A robot's rear electronics box needs a lid that keeps out rain and hose water. All the wiring comes in through it.

From the middle of the box: the rim is 205 mm fore and aft by 190 mm across, and its opening is 189 by 172, with corners rounded to 24 mm radius. In the metal at these corners it has M5 threads 93 mm fore and aft and 85 mm to each side. A 3 mm foam gasket lies on it, squeezed to 2 mm by hard spacers at the screws.

The lid carries five cable glands and a whip aerial. All have M20 threads and 24 mm hexagon nuts beneath. Three glands serve leads that go forward, and one serves leads to the right rear corner. The fifth belongs to a firing circuit: keep its centre at least 60 mm from those of the other glands and the aerial. The aerial may stand in the forward row. 30 a year.

A flat plate seals best on foam, so this is 3 mm 5052-H32 sheet, laser cut with all its holes. Four corner screws leave up to 186 mm between them. I estimate that the foam bows the sheet by about 0.4 mm there, and the gasket is still squeezed by more than half a millimetre.

Three glands and the aerial stand in a row 62 mm forward, 34 mm apart. The hexagons measure 27.7 mm over their corners, so about 6 mm stays between them, and the nuts clear the rim. The fourth gland is at the right rear. The firing circuit's gland stands alone behind the row on the left, 73 mm from the aerial, its nearest neighbour.

The holes are 20.4 mm, plain, since 3 mm is too thin for a good M20 thread. The plate overhangs the rim by 8 mm fore and aft.

The part in FreeCAD (millimetres):

```python
"""Box lid."""

import FreeCAD as App
import Part
from FreeCAD import Vector

GLAND = 20
CLEAR = {3: 3.4, 4: 4.5, 5: 5.5, 6: 6.6, 8: 9, 10: 11}
SLIP = 0.4
SIDES = {-1: "left", 1: "right"}
LID_T = 3
BOX = (205, 190, 157)
BOX_LID_SCREWS = [(x * 93, y * 85) for x in SIDES for y in SIDES]
BOX_GLANDS = [(-62, y) for y in (-8, 26, 60)] + [(60, 56), (10, -56)]
WHIP_AT = (-62, -42)


def drill(shape, d, spots, depth):
    return shape.cut([Part.makeCylinder(d / 2, depth, Vector(x, y, 0)) for x, y in spots])


length, width = BOX[0] + 16, BOX[1]
lid = Part.makeBox(length, width, LID_T, Vector(-length / 2, -width / 2, 0))
lid = lid.makeFillet(8, [e for e in lid.Edges if e.BoundBox.ZLength > LID_T / 2])
lid = drill(lid, CLEAR[5], BOX_LID_SCREWS, LID_T)
lid = drill(lid, GLAND + SLIP, BOX_GLANDS + [WHIP_AT], LID_T)

result = lid
Part.show(result)
```
